The rear end of a servo motor needs a removable cover over its optical encoder, tight to IP55. Measure from the brake housing's rear face and the shaft axis, with the lead side up.

The housing has a spigot 35.7 mm across and 4.5 mm long, with a 34 × 1 mm O-ring in a groove of 34.5 mm floor diameter. M3 threads lie on a 45 mm circle at 45° and 225°, counted anticlockwise from the right as seen from the motor's front. Outside, the housing ends as a 39.4 mm circle with square corners at those angles.

Inside, the encoder is 34.8 mm across to 15.5 mm behind the datum, and a loop of wires reaches 28.7 mm. Five wires leave through the top into a lead holder glued on there. Its two tongues, 12 mm over their outsides, drop through the wall from 22.8 to 26.8 mm and bring a 30 N pull toward the motor.

Room ends 48 mm behind the datum. We build 20,000 a year.

A closed cup with one side opening suits injection moulding, with a slide for the opening. PBT with 30% glass is stiff and takes up little water. It has to be the flame-retardant grade, which is rated V0; the plain one isn't.

The cup is 33 mm long with a 1.7 mm end wall, which leaves 31.3 mm inside for the wires' loop. Outside it starts at 39.4 mm, flush with the housing. The bore has 0.75° of draft and measures 36 mm at the spigot's end, so the O-ring is squeezed about a fifth.

Two square corners carry the screws. Pockets 28 mm deep core them out, because solid corners would sink and warp the sealing bore. The corners end 2.5 mm short of the rear face, so M3 pan heads don't stand out, and 2.5 mm of plastic remains under each head.

The window is 12.4 × 6.6 mm and starts 22.6 mm from the mouth. The tongues bear on its front edge after 0.2 mm, so the pull doesn't hang on the glue alone.

CAD program (build123d, mm):

```python
"""Encoder cover. Its mouth lies on z = 0, with the rear toward -z and the lead side toward +y.

COVER_AT, BODY and the window's two depths count from the motor's front mounting face, 102 mm ahead of the mouth.
"""

import math
from functools import cache
from build123d import *

SIDE = 40  # the section is a circle with two opposite square corners, which carry the cover's screws
CORNER = 3
PLATE = 5
COVER_AT = 102
BODY = 135
TIE_ANGLES = (45, 225)
TIE_PCD = 45
NARROW_BORE = 36
COVER_SPIGOT = 4.5
LEAD_IN = 0.3
DRAFT = 1
LONG_DRAFT = 0.5
CORNER_POCKET = 5.4
COVER_SIDE, COVER_WALL, COVER_EDGE, COVER_DRAFT = 39.4, 1.7, 0.8, 0.75
COVER_RECESS = 2.5
COVER_RECESS_FROM = 19
COVER_WINDOW, COVER_WINDOW_FROM, COVER_WINDOW_AT = 12.4, 124.6, 131.2
CLEARANCE = {2: 2.2, 2.5: 2.9, 3: 3.4}


def tan(degrees):
    return math.tan(math.radians(degrees))


def polar(radius, angle):
    return radius * math.cos(math.radians(angle)), radius * math.sin(math.radians(angle))


def around(radius, angles):
    return [polar(radius, a) for a in angles]


def outline(points, plane=Plane.XY):
    """A polygon through (x, y[, corner radius])."""
    with BuildSketch() as flat:
        Polygon(*[p[:2] for p in points], align=None)
        for p in points:
            if len(p) > 2:
                fillet(flat.vertices().sort_by_distance((p[0], p[1], 0))[0], p[2])
    return plane * flat.sketch


def half_section(points):
    return outline([(p[0], -p[1], *p[2:]) for p in points], Plane.XZ)


def spun(points):
    with BuildPart() as solid:
        revolve(half_section(points), Axis.Z)
    return solid.part


def housing_section(side, depth=0):
    with BuildSketch() as flat:
        Circle(side / 2)
        with PolarLocations(0, 2):
            Rectangle(side / 2, side / 2, align=(Align.MIN, Align.MIN))
        fillet([v for v in flat.vertices() if abs(v.X * v.Y) > side], CORNER)
    return Plane.XY.offset(-depth) * flat.sketch


def corner_pocket(deep, draft):
    """Cores out a square corner round its screw."""
    r = CORNER_POCKET / 2
    return spun([(0, -1), (r + tan(draft), -1), (r - deep * tan(draft), deep, 0.4), (0, deep)])


COVER = BODY - COVER_AT


@cache
def cover_outside():
    with BuildPart() as outside:
        extrude(housing_section(COVER_SIDE), amount=-COVER, taper=LONG_DRAFT)
        fillet(outside.faces().sort_by(Axis.Z)[0].edges(), COVER_EDGE)
        with PolarLocations(COVER_RECESS_FROM, 2, start_angle=TIE_ANGLES[0]):
            with Locations((0, 0, COVER_RECESS - COVER)):
                add(extrude(outline([(0, 0), (SIDE / 2, 0), (SIDE / 2, -PLATE), (-PLATE * tan(3), -PLATE)], Plane.XZ), amount=SIDE / 2, both=True, mode=Mode.PRIVATE), mode=Mode.SUBTRACT)
    return outside.part


@cache
def cover_room():
    bore, deep, lean = NARROW_BORE / 2, COVER - COVER_WALL, tan(COVER_DRAFT)
    return spun([(0, 0), (bore + LEAD_IN, 0), (bore + (COVER_SPIGOT - 0.5) * lean, 0.5), (bore - (deep - COVER_SPIGOT) * lean, deep, 1), (0, deep)])


def cover_window():
    with BuildPart() as window:
        with BuildSketch(Plane.XZ.offset(-SIDE)):
            with Locations((0, COVER_AT - (COVER_WINDOW_FROM + COVER_WINDOW_AT) / 2)):
                RectangleRounded(COVER_WINDOW + SIDE * tan(DRAFT), COVER_WINDOW_AT - COVER_WINDOW_FROM + SIDE * tan(DRAFT), 1)
        extrude(amount=SIDE - 15, taper=DRAFT)
    return window.part


with BuildPart() as cover:
    add(cover_outside())
    add(cover_room(), mode=Mode.SUBTRACT)
    with Locations(*around(TIE_PCD / 2, TIE_ANGLES)):
        add(corner_pocket(COVER - 2 * COVER_RECESS, DRAFT), mode=Mode.SUBTRACT)
        Hole(CLEARANCE[3] / 2)
    add(cover_window(), mode=Mode.SUBTRACT)

result = cover.part
```
